Below a set of rubber dampers, this plate carries a drone's whole camera gimbal. With the pan axis as datum, the dampers sit at 33 mm to either side and 33 mm fore and aft, each with an 8 mm neck in a 2 mm groove; the pan motor and its housing hang below on four M2 screws on a 22 mm circle, with leads and a socket within 16 mm diameter at the centre; above, a controller board stands on a 30.5 mm square of M3 fixings, its underside 4 mm over the plate, beneath a 52 mm square cover that closes on the plate. Hard landings load each damper with 75 N, the aircraft flies in light rain, and the yearly need is 150.

Everything here is flat and centred on one axis, so I cut it by laser from aluminium 6061 sheet. The dampers' groove makes it 2 mm thick.

The middle is a 52 mm square, which closes the cover from below. From its corners, lobes 17 mm wide run out to the dampers. At a lobe's root the damper is 18.4 mm away: 75 × 18.4 = 1,380 N mm over 17 × 2² / 6 = 11.3 mm³ gives 122 MPa, less than half the yield stress. Radii of 6 mm ease the corners there.

A 17 mm hole in the centre passes the leads and the motor's socket. The board stands on four pressed-in standoffs, 6 mm long from the plate's underside, which leaves the 4 mm above it. 6061 is soft enough to press them into; their 4.2 mm holes are drilled, for a truer fit than a laser edge.

The part in CadQuery (millimetres):

```python
"""Floating plate. The lower damper plate, which carries the pan motor."""

import math
import cadquery as cq

CLEAR = {2: 2.4, 2.5: 2.9, 3: 3.4}  # clearance holes, ISO 273 medium
CLINCH_HOLE = 4.2
PLATE_T = 2
STACK = 30.5
DAMPER_AT = 33
DAMPER_HOLE = 8
DAMPER_LOBE = 17
GM_PCD = 22
BASE_PILOT = 18
COVER_W = 52

plate = cq.Workplane("XY").rect(COVER_W, COVER_W).extrude(PLATE_T)
for angle in (45, -45):
    plate = plate.union(
        cq.Workplane("XY")
        .slot2D(2 * math.sqrt(2) * DAMPER_AT + DAMPER_LOBE, DAMPER_LOBE, angle)
        .extrude(PLATE_T)
    )

inner = COVER_W / 2 + 0.1
plate = (
    plate.edges("|Z")
    .edges(cq.selectors.BoxSelector((-inner, -inner, -1), (inner, inner, PLATE_T + 1)))
    .fillet(6)
)

plate = (
    plate.faces(">Z").workplane(origin=(0, 0, 0))
    .rarray(2 * DAMPER_AT, 2 * DAMPER_AT, 2, 2)
    .hole(DAMPER_HOLE)
    .faces(">Z").workplane(origin=(0, 0, 0))
    .hole(BASE_PILOT - 1)
    .faces(">Z").workplane(origin=(0, 0, 0))
    .polarArray(GM_PCD / 2, 45, 360, 4)
    .hole(CLEAR[2])
    .faces(">Z").workplane(origin=(0, 0, 0))
    .rarray(STACK, STACK, 2, 2)
    .hole(CLINCH_HOLE)
)

result = plate
```
